Drivers of model cars hook the steering link to this arm, which sits on a servo's shaft and must come off by hand tools for trimming. The shaft ends in a 23-tooth spline, 5.8 mm over the teeth, 5.2 mm at their roots and 3.6 mm long above the case, with an M2.6 thread for a 6 mm screw whose head is 5.7 mm across. The link is held by a 1.5 mm screw, 6.5 to 8 mm from the axis, and pulls 35 N in steady work; a stall puts 0.8 N m on the arm. It works in dust and spray up to 70 °C, 20,000 a year.

A round disc offers link holes all round, so the driver can choose both angle and leverage. It is 20.5 mm across and 2 mm thick, with four holes on a 13.5 mm circle and four on 15.5, staggered by 45° to keep material between them.

Four holes and 23 spline teeth have no common factor. Moving the disc round the shaft therefore sets a link hole in steps of 360 / 92 = 3.9°, where one tooth alone gives 15.7°.

Acetal is tough, doesn't mind water, and moulds the fine spline directly over a core pin. At stall the socket's teeth bear about 15 MPa, and a screw in an inner hole presses with 119 N / (1.5 x 2) = 40 MPa.

The socket is 3.3 mm deep, so the disc's hub stays 0.3 mm off the case. It is 0.02 mm tight, which takes out play but still lets a thumb push it on. A 1.2 mm floor carries the screw's head.

The part in build123d (millimetres):

```python
"""Horn."""

import math
from build123d import *

FACE_EDGE = 0.5
LEAD_IN = 0.3
SPLINE_TEETH = 23
SPLINE_D = 5.8
SPLINE_ROOT = 5.2
HORN_D, HORN_HOLE, HORN_INNER, HORN_OUTER, HORN_ANGLE = 20.5, 1.5, 13.5, 15.5, 18
HORN_T, HORN_FLOOR, HORN_HUB_D, HORN_SOCKET, HORN_BORE = 2, 1.2, 8.8, 3.3, 2.8
HORN_GRIP = 0.02  # the socket is tighter than the spline, and is pushed on by thumb
HORN_H = HORN_SOCKET + HORN_FLOOR
BELOW = Align.CENTER, Align.CENTER, Align.MAX
ABOVE = Align.CENTER, Align.CENTER, Align.MIN


def level(z):
    return Plane.XY.offset(z)


def polar(radius, angle):
    return radius * math.cos(angle), radius * math.sin(angle)


def serration(grown=0):
    """Corners of the output spline, with a tooth on +x; grown is added to its radii, for the socket."""
    step, tip, root = 2 * math.pi / SPLINE_TEETH, SPLINE_D / 2 + grown, SPLINE_ROOT / 2 + grown
    return [polar(radius, (k + share) * step) for k in range(SPLINE_TEETH) for radius, share in ((root, -0.38), (tip, -0.1), (tip, 0.1), (root, 0.38))]


def circles(z, diameter, *places):
    with BuildSketch(level(z)) as outline:
        with Locations(*places):
            Circle(diameter / 2)
    return outline.sketch


def rim(part, z, diameter):
    """The round edges of that diameter at height z."""
    return [e for e in part.edges().filter_by(GeomType.CIRCLE) if abs(e.arc_center.Z - z) < 1e-4 and abs(2 * e.radius - diameter) < 0.012]


with BuildPart() as horn:
    with Locations((0, 0, HORN_H)):
        Cylinder(HORN_D / 2, HORN_T, align=BELOW)
    fillet(horn.edges().group_by(Axis.Z)[-1], LEAD_IN)
    extrude(circles(HORN_H - HORN_T, HORN_HUB_D, (0, 0)), HORN_T - HORN_H, taper=1)  # hub
    fillet(rim(horn, HORN_H - HORN_T, HORN_HUB_D), FACE_EDGE)
    with BuildSketch():  # spline socket
        Polygon(*serration(-HORN_GRIP / 2), align=None, rotation=-HORN_ANGLE)
    extrude(amount=HORN_SOCKET, mode=Mode.SUBTRACT)
    Cone(SPLINE_D / 2 + 0.1, SPLINE_ROOT / 2 - 0.1, 0.5, align=ABOVE, mode=Mode.SUBTRACT)
    with Locations(level(HORN_H)):
        Hole(HORN_BORE / 2)
        with PolarLocations(HORN_INNER / 2, 4):
            Hole(HORN_HOLE / 2)
        with PolarLocations(HORN_OUTER / 2, 4, 45):
            Hole(HORN_HOLE / 2)

result = horn.part
```
